Rain from a shed's front slope, 3.0 m long and 3.6 m² in plan, must be caught at the eave and led to a spout near each end; this is the right half of that gutter. The roof falls at 27.5°, its sheets end 1,350 mm down from the ridge, and rib tops 16 mm above the pans' underside have 3.2 mm pilots 1,340 mm down, at 99 mm left and 1,485 mm right of the shed's middle. The left half sleeves over this one from outside and ends 74 mm left of the middle. A gable trim's flat inner face at 1,499.4 mm right closes the other end, and its bend needs a little room at the top. The spout, at 1,400 mm right, has a level 48 x 26 mm flange, a bore of up to 16 mm and screws 17 mm to each side. Allow for 75 mm of rain an hour. The yearly number is 10,000.

Half the slope at 75 mm/h brings 1.8 m² x 75/3,600 = 0.038 l/s, so a small folded trough is enough and no separate gutter with brackets is needed. It is roll-formed from 0.6 mm pre-painted galvanised steel, 1,623 mm long.

A 30 mm top flange lies on the ribs and takes the screws in 3.2 mm holes. From its edge the face drops 27 mm square to the roof. The floor then runs 34 mm back under the sheets' ends; it is bent to lie level, so the spout hangs upright and its 26 mm flange fits. A vertical lip 14 mm high closes the back.

The 16 mm outlet passes about 0.05 l/s with 10 mm of water over it.

The left end reaches 124 mm past the shed's middle, which gives a 50 mm lap with the screw in its centre. The right end is cut square to butt on the gable trim, and 2 mm of the top flange is notched away for that trim's bend.

The model, in CadQuery:

```python
"""Front right eave trim, drawn as if the roof lay flat.

x runs right from the shed's middle, -y down the slope from the ridge, and z square to
the roof from the pans' underside. The floor, level on the shed, slants by 27.5 degrees here.
"""

from math import cos, radians, sin
import cadquery as cq

TRIM = 0.6
PILOT = 3.2
ROOF_ANGLE = 27.5
ROOF_END = 1500
SLOPE = 1361
COS, SIN = (f(radians(ROOF_ANGLE)) for f in (cos, sin))
BAY, BAYS, ROOF_RIB = 198, 15, 16
END_RIB, LAP_RIB, TRIM_LAP = BAYS * BAY / 2, -BAY / 2, 25
TRIM_ROW = SLOPE - 21
TRIM_W = 30
GUTTER_FACE = 27
GUTTER_W = 34
SPOUT_AT = 1400
SPOUT_BORE = 16
SPOUT_SCREW = 17
UP = (0, 0, 1)
EAST = (1, 0, 0)


def parallel(points, gap):
    """The polyline that runs gap to the left of this one."""
    line = [cq.Vector(*p) for p in points]
    left = [cq.Vector(*UP).cross(b - a).normalized() for a, b in zip(line, line[1:])]
    moved = [p + (m + n) * (gap / (1 + m.dot(n))) for p, m, n in zip(line, left[:1] + left, left + left[-1:])]
    return [(p.x, p.y) for p in moved]


TRIM_END = ROOF_END - TRIM
GUTTER_EDGE = (-SLOPE, ROOF_RIB + TRIM - GUTTER_FACE)

top, (y, z), lip = ROOF_RIB + TRIM, GUTTER_EDGE, 14
points = [(TRIM_W - SLOPE, top), (-SLOPE, top), (y, z), (y + GUTTER_W * COS, z - GUTTER_W * SIN),
          (y + GUTTER_W * COS + lip * SIN, z - GUTTER_W * SIN + lip * COS)]
inner = parallel(points, TRIM)
start = LAP_RIB - TRIM_LAP
middle = (start + TRIM_END) / 2

part = (
    cq.Workplane("YZ", origin=(start, 0, 0))
    .polyline(points + inner[::-1])
    .close()
    .extrude(TRIM_END - start)
)
for outside, inside in zip(points[1:-1], inner[1:-1]):
    part = part.edges(cq.selectors.NearestToPointSelector((middle, *outside))).fillet(2 * TRIM)
    part = part.edges(cq.selectors.NearestToPointSelector((middle, *inside))).fillet(TRIM)

# room for the gable trim's bend
part = part.cut(
    cq.Workplane(origin=(TRIM_END - 2, -SLOPE - 10, top - 2))
    .box(10, TRIM_W + 20, 10, centered=False)
)

# Screws through lapped trims into the top of a rib
part = part.cut(
    cq.Workplane(origin=(0, -TRIM_ROW, top))
    .pushPoints([(LAP_RIB, 0), (END_RIB, 0)])
    .circle(PILOT / 2)
    .extrude(2, both=True)
)

# middle of the gutter's level underside
spout = cq.Plane(
    origin=(SPOUT_AT, y + GUTTER_W / 2 * COS, z - GUTTER_W / 2 * SIN),
    xDir=EAST,
    normal=(0, SIN, COS),
)
part = part.cut(cq.Workplane(spout).circle(SPOUT_BORE / 2).extrude(3, both=True))
part = part.cut(
    cq.Workplane(spout)
    .pushPoints([(-SPOUT_SCREW, 0), (SPOUT_SCREW, 0)])
    .circle(PILOT / 2)
    .extrude(3, both=True)
)

result = part
```
